- The moving plate of a spring-closed holding brake. Springs press it on a friction disc; a magnet pulls it off.
- Datum: shaft axis and the magnet's pole face, z 0.
- Magnet: ring poles of 70 to 92 and 116 to 144 mm diameter. It must pull 1,600 N, a flux of about 2.7 mWb.
- Six springs, 9 mm across, push with 720 N in all, at radius 64.5, from 30° every 60°.
- Friction ring 92 to 118 mm, on the far side.
- Three fixed spacers, 8.8 mm across, at radius 64.5, at 60, 180 and 300°. They guide the plate and take its 13 N m.
- A toothed hub, 67.5 mm across, turns in the middle.
- Stroke 0.3 mm new, 0.65 mm worn.
- Casing bore 152 mm; dry, 90 °C.
- 1,500 a year.

The plate is part of the magnetic circuit, so it is mild steel, S235. All the flux crosses it between the poles. At the inner pole's edge the section is π × 92 × 5.8 = 1,676 mm², which gives 1.6 T, close to saturation. That sets the thickness of 5.8 mm.

It covers both poles with 144 mm outside and 70 mm inside, and clears the hub by 1.25 mm all round.

Three 9 mm holes slide on the spacers with 0.2 mm of play. Each takes 13 / 0.0645 / 3 = 67 N. They are drilled and reamed in a jig, because loose holes would add play to the held axis.

The blank is laser cut. Both faces are then ground, since a bent plate would use up much of a 0.3 mm stroke. A thin black oxide coat protects it.

The model, in CadQuery:

```python
"""Brake armature."""

import cadquery as cq

BRAKE_D = 144
BRAKE_R = 64.5
BRAKE_POSTS = (60, 180, 300)
ARMATURE_T = 5.8
PLATE_BORE = 70
SPACER_D = 9

result = (
    cq.Workplane("XY")
    .circle(BRAKE_D / 2)
    .circle(PLATE_BORE / 2)
    .polarArray(BRAKE_R, BRAKE_POSTS[0], 360, len(BRAKE_POSTS))
    .circle(SPACER_D / 2)
    .extrude(ARMATURE_T)
)
```
